We need a vertical shaft that takes up to 68 mN·m from a gear at its top to a small mitre pinion at its bottom, at 94 to 190 rpm. It passes through a swivelling housing and also keeps that housing from dropping out, with about 0.3 of end play.

All heights are from the wheel axle's axis. The pinion has a bore of 1.98 from 4.1 to 10.5; the shaft mustn't come out of its lower face. Next come the housing's neck, starting at 10.6, and a fixed bush round it, ending at 24.9. The neck's bore is 3.2 up to 15.1 and wider above. The gear's bore, 1.98 again, runs from 25.1 to 31.7. A bush with a 2.2 bore guides the top from 31.9 to 35.9, and the case's roof is at 37.4. The shaft with its pinion is pushed up from below; the gear is pressed on afterwards. Make 200,000 a year.

Two pressed gears have to stop at exact heights, so the shaft gets two shoulders. Between them it is 3 across, from 10.5 to 25.1. That 14.6 spans the 14.3 of neck and bush and leaves the 0.3 of end play. Pushing a gear on harder can't change it.

Both ends are 2 across. The lower runs down to 5.0, 0.9 short of the pinion's face. The upper goes on to 37.0, through gear and top bush, and ends 0.4 under the roof. Being thinner than the middle, it passes freely up the 3.2 bore. Torsion there is 16 × 68 / (π × 2³) = 43 MPa, so plain low-carbon steel is enough.

At this volume I have it cold headed from wire: each end is reduced in the die, which also squares its shoulder, and hardly any steel is lost. The drawn shape is the headed one, 32 long with 0.3 chamfers; the gears' seats are knurled afterwards to carry the torque.

The part in build123d (millimetres):

```python
"""Drive shaft. Heights here are from the floor, 14 below the wheel axle's axis.
Its shoulders set the housing's end play, and its upper end, which is knurled afterwards, passes freely through the housing's neck."""

from build123d import *

LEAD_IN = 0.3
SHAFT_D = 2
JOURNAL_D = 3
SHAFT_GEAR_Z = 39.1
SHAFT_Z = 19
SHAFT_L = 32
PINION_TOP = 24.5
SHAFT_STEPS = [(SHAFT_D, SHAFT_Z, PINION_TOP), (JOURNAL_D, PINION_TOP, SHAFT_GEAR_Z), (SHAFT_D, SHAFT_GEAR_Z, SHAFT_Z + SHAFT_L)]


def stepped_profile(steps):
    """Half the section of a stepped shaft with chamfered ends, as (radius, height)."""
    corners = [(d / 2, z) for d, start, end in steps for z in (start, end)]
    (r0, z0), (r1, z1) = corners[0], corners[-1]
    return [(0, z0), (r0 - LEAD_IN, z0), (r0, z0 + LEAD_IN), *corners[1:-1], (r1, z1 - LEAD_IN), (r1 - LEAD_IN, z1), (0, z1)]


steps = SHAFT_STEPS

with BuildPart() as shaft:
    with BuildSketch(Plane.XZ):
        Polygon(*stepped_profile(steps), align=None)
    revolve(axis=Axis.Z)

result = shaft.part
```
